A gloved hand sets a gas regulator's outlet pressure with this knob.

- Datum is the screw shoulder on which it stands. Above it the screw has a 7.5 mm square, 11 mm high, its corners turned to 10.4 mm, then an M6 stud with an 18 mm washer and lock nut that clamp the knob.
- At the lowest point of its travel the knob must stop on a brass bush, its top at datum, 22 mm across corners and 4 mm high. Below that come a 24 mm boss, from 14.5 mm below datum a 40 mm neck, and at 40 mm a 72 mm wide nut.
- The knob rises 8.75 mm from there. Raised, everything must stay within 50.5 mm above the bush and 80 mm across.
- A 48.3 mm cap closes the top, its edge 18 mm above datum, its dome 6 mm higher. Two legs hook under the washer's rim. A blade must be able to prise it off.
- Torque: 2 N m in use, 5 N m against the stops.
- -20 to +65 °C, indoors; 3,000 a year.

A hollow, fluted grip suits moulding, so the knob is polyamide.

It is 57 mm high. Standing wholly above the bush it would need 8.75 + 57 + 3 for the cap, or 69 mm, where 50.5 is allowed. Its skirt therefore reaches down round the neck, in a bore of 41.4 mm at the mouth, and ends 4 mm above the wide nut at the lowest point.

At 57.7 mm across, 2 N m takes about 69 N at the rim. Six flutes give gloved fingers a hold. Two scoops shape the skirt.

The hub's square carries 5 N m at a peak of about 5,000 / (4 x 11 x 3.6² / 3) = 26 MPa. The hub is 11.5 mm high, so the washer clamps it and not the screw's square. Its top is 16 mm across, which leaves the washer's rim free for the cap's legs.

Cores from above and below leave a web and ledge 3 mm thick. The mould parts at the widest point, with draft both ways. A 4 mm notch in the rim lets a blade under the cap.

The model, in CadQuery:

```python
"""Knob. Z = 0 is the skirt's lower edge; the datum, the screw's shoulder, is at Z = 36 (HUB_Z)."""

import math
import cadquery as cq

EDGE = 0.4
RING_Z = 38
RING_H = 46.5
BONNET_H = 36
BONNET_Z = RING_Z + RING_H
BUSH_L = 7
BUSH_HEAD = 4
SCREW_PITCH = 1.25
TURNS = 6
IDLE_TURNS = 1
DRIVE_AF = 7.5
DRIVE_H = 11
HUB_H = DRIVE_H + 0.5  # so that the nut clamps the knob
TRAVEL, IDLE = TURNS * SCREW_PITCH, IDLE_TURNS * SCREW_PITCH
BUSH_Z = BONNET_Z + BONNET_H
SCREW_Z = BUSH_Z - BUSH_L - IDLE
SCREW_L = IDLE + BUSH_L + BUSH_HEAD + TRAVEL
KNOB_Z = 96
KNOB_D = 57.7
KNOB_H = 57
PARTING_Z = 47
DRAFT = 1
KNOB_SIDE = [(22.5, 0), (23.2, 10), (25.4, 24), (27.7, 35), (KNOB_D / 2, PARTING_Z)]
KNOB_CROWN, KNOB_FILLET = (28.3, 56.2), 2.4
FLUTES, FLUTE_R, FLUTE_FLAT, FLUTE_ROOT, FLUTE_BLEND = 6, 9, 5, 26.2, 1
THUMB_SIDE, THUMB_OFFSET = [(22.1, -1), (22.7, 14), (24.6, 26)], 7
ARCH_R, ARCH_Z, ARCH_SLOPE = 38, 23, 0.5
KNOB_BORE, KNOB_WALL, LEDGE_Z, CONE_OUT, CONE_IN, ROOT_FILLET = 41.4, 3, 22, 17.5, 13.5, 1
HUB_D, HUB_ROOT, HUB_PLAY = 16, 18, 0.05
NOTCH_W, NOTCH_H = 4, 4  # for a blade under the cap, in one of the flutes
HUB_Z = SCREW_Z + SCREW_L - KNOB_Z
CAP_D = 48.3
CAP_H = 3
CAP_PLAY = 0.2
CAP_LEDGE = 0.7
CAP_Z = KNOB_H - CAP_H


def rounded(wire, corners, radius):
    """The face inside a wire, with the given corners rounded."""
    sketch = cq.Sketch().face(wire)
    for corner in corners:
        nearest = cq.selectors.NearestToPointSelector((*corner, 0))
        sketch = sketch.vertices(nearest).fillet(radius).reset()
    return sketch


def rounded_square(side, radius):
    """A square with rounded corners."""
    return cq.Sketch().rect(side, side).vertices().fillet(radius).reset()


def thumb_rest():
    """What is scooped from the knob's skirt under one arch."""
    scoop = cq.Workplane(obj=cq.Solid.makeCone(
        ARCH_R - ARCH_SLOPE * KNOB_D / 8, ARCH_R + ARCH_SLOPE * KNOB_D / 8, KNOB_D / 4,
        cq.Vector(KNOB_D / 4, 0, ARCH_Z - ARCH_R), cq.Vector(1, 0, 0)))
    skirt = (
        cq.Workplane("XZ")
        .moveTo(*THUMB_SIDE[0])
        .threePointArc(*THUMB_SIDE[1:])
        .lineTo(-THUMB_OFFSET, THUMB_SIDE[-1][1])
        .lineTo(-THUMB_OFFSET, THUMB_SIDE[0][1])
        .close()
        .revolve(360, (-THUMB_OFFSET, 0, 0), (-THUMB_OFFSET, 1, 0))
    )
    return scoop.cut(skirt)


def flute():
    """A finger groove, drafted both ways from the parting."""
    foot_r = FLUTE_R + PARTING_Z * math.tan(math.radians(DRAFT))
    upper = (
        cq.Workplane("XY", origin=(0, 0, PARTING_Z))
        .slot2D(FLUTE_FLAT + 2 * FLUTE_R, 2 * FLUTE_R, 90)
        .extrude(PARTING_Z, taper=-DRAFT)
    )
    lower = (
        cq.Workplane("XY", origin=(0, 0, PARTING_Z))
        .slot2D(FLUTE_FLAT + 2 * FLUTE_R, 2 * FLUTE_R, 90)
        .workplane(offset=-PARTING_Z)
        .slot2D(FLUTE_FLAT + 2 * foot_r, 2 * foot_r, 90)
        .loft()
    )
    return upper.union(lower)


def is_flute_rim(edge):
    """Whether a flute breaks the knob's outer surface at this edge."""
    in_flute = any(
        abs(p.z - PARTING_Z) < 0.01 and math.hypot(p.x, p.y) < KNOB_D / 2 - 1
        for p in (edge.startPoint(), edge.endPoint())
    )
    return not in_flute and edge.geomType() not in ("LINE", "CIRCLE") and edge.Center().z > LEDGE_Z


lean, mouth = math.tan(math.radians(DRAFT)), CAP_D / 2 + CAP_PLAY
hub_top, web_top, floor = HUB_Z + HUB_H, HUB_Z + KNOB_WALL, LEDGE_Z + KNOB_WALL

outline = (
    cq.Workplane("XY")
    .spline(KNOB_SIDE, tangents=[(0.05, 1), (0.02, 1)])
    .lineTo(*KNOB_CROWN)
    .lineTo(mouth, KNOB_H)
    .lineTo(0, KNOB_H)
    .lineTo(0, 0)
    .close()
    .val()
)
knob = cq.Workplane("XZ").placeSketch(rounded(outline, [KNOB_CROWN], KNOB_FILLET)).revolve()

groove = flute().val()
grooves = (
    cq.Workplane("XY")
    .polarArray(FLUTE_ROOT + FLUTE_R, 0, 360, FLUTES)
    .eachpoint(lambda loc: groove.moved(loc))
)
knob = knob.cut(grooves)
knob = knob.edges().filter(is_flute_rim).fillet(FLUTE_BLEND)

scoop = thumb_rest().val()
scoops = cq.Workplane("XY").polarArray(0, 0, 360, 2).eachpoint(lambda loc: scoop.moved(loc))
knob = knob.cut(scoops)

# cored from below round the neck and boss, and from above under the cap
ledge, roof = (KNOB_BORE / 2 - 0.6 * LEDGE_Z * lean, LEDGE_Z), (CONE_IN, HUB_Z)  # less draft here, to clear the neck
hub_root, trough = (HUB_ROOT / 2, web_top), [(CONE_OUT + 2, floor), (mouth - 2, floor)]
lower_core = cq.Wire.makePolygon(
    [(0, 0), (KNOB_BORE / 2, 0), ledge, (CONE_OUT, LEDGE_Z), roof, (0, HUB_Z)], close=True)
upper_core = cq.Wire.makePolygon(
    [(0, hub_top), (HUB_D / 2, hub_top), hub_root, (CONE_IN + 2, web_top), *trough, (mouth - 1, HUB_Z),
     (mouth - CAP_LEDGE, CAP_Z), (mouth, CAP_Z), (mouth + CAP_H * lean, KNOB_H), (0, KNOB_H)], close=True)
for core, corners in ((lower_core, [ledge, roof]), (upper_core, [hub_root, *trough])):
    knob = knob.cut(cq.Workplane("XZ").placeSketch(rounded(core, corners, ROOT_FILLET)).revolve())

drive_draft = HUB_H * math.tan(math.radians(DRAFT / 2))
drive_top = rounded_square(DRIVE_AF + HUB_PLAY, EDGE / 2)
drive_foot = rounded_square(DRIVE_AF + HUB_PLAY + 2 * drive_draft, EDGE / 2 + drive_draft)
drive = (
    cq.Workplane("XY", origin=(0, 0, hub_top))
    .placeSketch(drive_top, drive_foot.moved(cq.Location(cq.Vector(0, 0, -HUB_H))))
    .loft()
)
notch = (
    cq.Workplane("XY", origin=(0, 0, KNOB_H - NOTCH_H))
    .polarArray(FLUTE_ROOT, 360 / FLUTES, 360, 1)
    .rect(4 * KNOB_WALL, NOTCH_W)
    .extrude(NOTCH_H, taper=-2 * DRAFT)
)
result = knob.cut(drive).cut(notch)
```
